At the front of a robot's forearm a strain-wave reducer turns the wrist. Its fixed flange is bolted to the forearm, and this part closes the joint between forearm and wrist. Distances are from the forearm's front face.

Interfaces:
- Forearm: 146 mm outside, with twelve M5 threads, 13 mm deep, on a 132 mm circle.
- Reducer: fixed flange 142 mm across and 24 mm thick, with matching clearance holes. Its turning ring, 110 mm across, runs on to 51 mm.
- Wrist hub: 146 mm across, turning, starts at 45 mm.
- A 5 mm wide gauge key, dropped across the joint's edge into this part and the hub, marks the zero position.

Further needs:
- The flange must be clamped evenly by the same twelve screws.
- Outside in a welding hall; smooth, no catching edges.
- 300 a year.

The screws should squeeze the reducer's flange and nothing else. So this ring has a shoulder at 24 mm that presses on the flange, and a skirt that covers the flange's rim but ends 0.5 mm short of the forearm. If the skirt touched first, the flange would be loose.

The outside is 146 mm, in line with forearm and hub. The skirt's bore is 142 mm, which leaves a 2 mm wall and centres the ring on the flange. Ahead of the shoulder the bore is 112 mm, 1 mm clear of the turning ring. The front face is at 44 mm, 1 mm from the hub.

The twelve screw heads sink 11 mm. They clear the hub, and a stock 45 mm screw then reaches 12 mm into the forearm's 13 mm threads. The gauge key's notch, 5 mm wide and 8 mm deep, lies midway between two screws.

Apart from the holes and the notch it is all round, so it is turned from 6061-T6 billet and painted. The skirt's bore, the shoulder, the screws' counterbores and the notch are masked: paint would spoil the fits, and would creep under the screws' force and loosen them.

CAD program (CadQuery, mm):

```python
"""Roll housing."""

import cadquery as cq

CLEARANCE = 5.5  # M5
COUNTERBORE = 9.5
LEAD = 0.5  # lead-in chamfer of seats and shaft ends
NOTCH_W = 5  # an axis is at zero when a gauge key of this width drops into the notches on both sides of its joint

WAVE_32_D, WAVE_32_FLANGE, WAVE_32_RING = 142, 24, 110
FLANGE_BOLTS_D, FLANGE_BOLTS = 132, 12
TUBE_OD, HOUSING_L, HOUSING_GAP = 146, 44, 0.5
SUNK = 11
NOTCH_R0, NOTCH_R1, NOTCH_DEPTH = TUBE_OD / 2 - 1, TUBE_OD / 2 + 4, 8

# The turned piece: a tube with an inward flange at the top
case = (
    cq.Workplane("XY", origin=(0, 0, HOUSING_GAP))
    .circle(TUBE_OD / 2)
    .circle(WAVE_32_D / 2)
    .extrude(WAVE_32_FLANGE - HOUSING_GAP)
)
flange = (
    cq.Workplane("XY", origin=(0, 0, WAVE_32_FLANGE))
    .circle(TUBE_OD / 2)
    .circle((WAVE_32_RING + 2) / 2)
    .extrude(HOUSING_L - WAVE_32_FLANGE)
)
case = case.union(flange).faces("<Z or >Z").edges().chamfer(LEAD)

# Counterbored flange bolts; they straddle the x axis
case = (
    case.faces(">Z")
    .workplane(origin=(0, 0, HOUSING_L))
    .polarArray(FLANGE_BOLTS_D / 2, 180 / FLANGE_BOLTS, 360, FLANGE_BOLTS)
    .cboreHole(CLEARANCE, COUNTERBORE, SUNK)
)

# A radial slot in the top face; its cutter's middle runs from NOTCH_R0 to NOTCH_R1
notch = (
    cq.Workplane("XY", origin=((NOTCH_R0 + NOTCH_R1) / 2, 0, HOUSING_L - NOTCH_DEPTH))
    .slot2D(NOTCH_R1 - NOTCH_R0 + NOTCH_W, NOTCH_W)
    .extrude(NOTCH_DEPTH + 2)
)

result = case.cut(notch)
```
